In the middle of a lantern's globe, one part has to hold an upper reflector 41 mm above a lower one and lead two 0.9 mm wires down from the roof. Taking the lower reflector's top face as zero, that reflector has a central hole 7.7 mm across and 2.5 mm deep; the upper one ends at 41 mm in a ring of 9.2 mm outside diameter with a socket 6.7 mm across and 2.5 mm deep. Eight lamps shine upward from wells whose inner edges lie 8.4 mm from the axis, so the part stands in full light and should not look dark; it feels only the light clamping of the stack, and 100,000 are needed a year.

Standing among the lamps, the post should reflect light rather than absorb it. It is therefore moulded in ABS and metallised.

A spigot at each end centres it: 7.4 mm across below and 6.4 mm above, both 2.5 mm long and 0.3 mm smaller than their sockets. The shoulders beside them set the 41 mm spacing.

The shaft is slim, 8.7 mm across at 13 mm height and 8.1 mm at the top, to shade little of the globe. Below that it flares to 11.4 mm, which gives a broad foot and stays 2.7 mm inside the wells.

The bore runs right through on one tapered mould pin, from 5.2 mm at the bottom to 4.2 mm at the top. Two wires side by side need 1.8 mm. The taper lets the 46 mm pin pull out, and the wall at the upper spigot is still 1.1 mm.

The model, in FreeCAD:

```python
"""Post."""

import math

import FreeCAD as App
import Part
from FreeCAD import Vector

DISH_TOP = 2.5
POST_H = 41
POST_FOOT_R = 5.7
SPIGOT = 2.5

outline = Part.makePolygon([
    Vector(4.35, 0, 13),
    Vector(4.05, 0, POST_H),
    Vector(3.2, 0, POST_H),
    Vector(3.2, 0, POST_H + SPIGOT),
    Vector(2.1, 0, POST_H + SPIGOT),
    Vector(2.6, 0, -DISH_TOP),
    Vector(3.7, 0, -DISH_TOP),
    Vector(3.7, 0, 0),
    Vector(POST_FOOT_R, 0, 0),
])

# Hollow flare of the foot, radius 70, bowed towards the axis
start = Vector(POST_FOOT_R, 0, 0)
end = Vector(4.35, 0, 13)
chord = end - start
sag = 70 - math.sqrt(70**2 - (chord.Length / 2) ** 2)
inward = Vector(-chord.z, 0, chord.x).normalize()
middle = (start + end) * 0.5 + inward * sag
flare = Part.Arc(start, middle, end).toShape()

profile = Part.Face(Part.Wire(outline.Edges + [flare]))
result = profile.revolve(Vector(0, 0, 0), Vector(0, 0, 1), 360)

Part.show(result)
```
